Two identical pins join the lifting links of a vacuum gate valve to the pieces that they lift and push, so 800 are needed a year. On each side of the centre plane a pin passes a boss from 4 to 10.5 mm, a link from 10.7 to 14.7 mm and an outer eye from 14.9 to 18.9 mm, all bored 4 mm. Beyond the eyes, 4.4 mm is free before the carriage arms. One of the two pins can be put in only through a 4 mm hole in an arm, and both must come out again for service. Each link loads the pin with 373 N. The joints turn in vacuum with a trace of grease, where plain stainless surfaces gall.

Since one pin enters through a 4 mm hole, it can't have a head. It is a plain pin of 3.97 mm, with a groove for an E-ring at each end. The grooves start 18.95 mm from the centre, just outside the eyes, and are 0.65 mm wide with a 3.2 mm root. The pin is 41.6 mm long, so its tips stay 2.5 mm clear of the arms.

With the load spread evenly over each boss, the arm to the link is 12.7 − 7.25 = 5.45 mm. That gives 373 × 5.45 / 6.14 mm³ = 331 MPa, more than annealed 304 bears. I use 17-4PH, hardened to about 42 HRC.

The pin is turned, hardened and ground, so that the 0.03 mm of play comes off the pin and the holes stay at reamer size. A thin hard carbon film guards against galling.

The model, in OpenSCAD:

```openscad
// Hinge pin.

$fn = 96;

CASE_W = 80;
WALL = 2.5;
INNER_W = CASE_W - 2 * WALL;
EYE_D = 4;
PIN_PLAY = 0.03;
PIN_TIP = 1.2;
HINGE_PIN_D = EYE_D - PIN_PLAY;
CLIP_D = 3.2;
CLIP_GROOVE = 0.65;
LINK_T = 4;
PLAY = 0.1;
SHEET_PLAY = 0.2;
SLOT = LINK_T + 2 * SHEET_PLAY;
WHEEL_W = 8;
SIDE_GAP = 0.1;
END_PLAY = 0.1;
ARM_W = 6;
ARM_OUT = INNER_W / 2 - SIDE_GAP - WHEEL_W - END_PLAY;
ARM_IN = ARM_OUT - ARM_W;
EYE_OUT = ARM_IN - SLOT;

function groove(r, root, z, width) =
    [[r, z], [root, z], [root, z + width], [r, z + width]];

// An E-ring's groove from z on, and the chamfered tip.
function pin_end(d, z) =
    let (tip = z + CLIP_GROOVE + PIN_TIP)
    concat(
        groove(d / 2, CLIP_D / 2, z, CLIP_GROOVE),
        [[d / 2, tip - 0.3], [d / 2 - 0.3, tip], [0, tip]]
    );

HINGE_GRIP = EYE_OUT + PLAY / 2;

// The section of one half of the pin, from (radius, z) corners.
module half_section() {
    polygon(concat(
        [[0, 0], [HINGE_PIN_D / 2, 0]],
        pin_end(HINGE_PIN_D, HINGE_GRIP)
    ));
}

module pin() {
    rotate_extrude()
        union() {
            half_section();
            mirror([0, 1, 0]) half_section();
        }
}

pin();
```
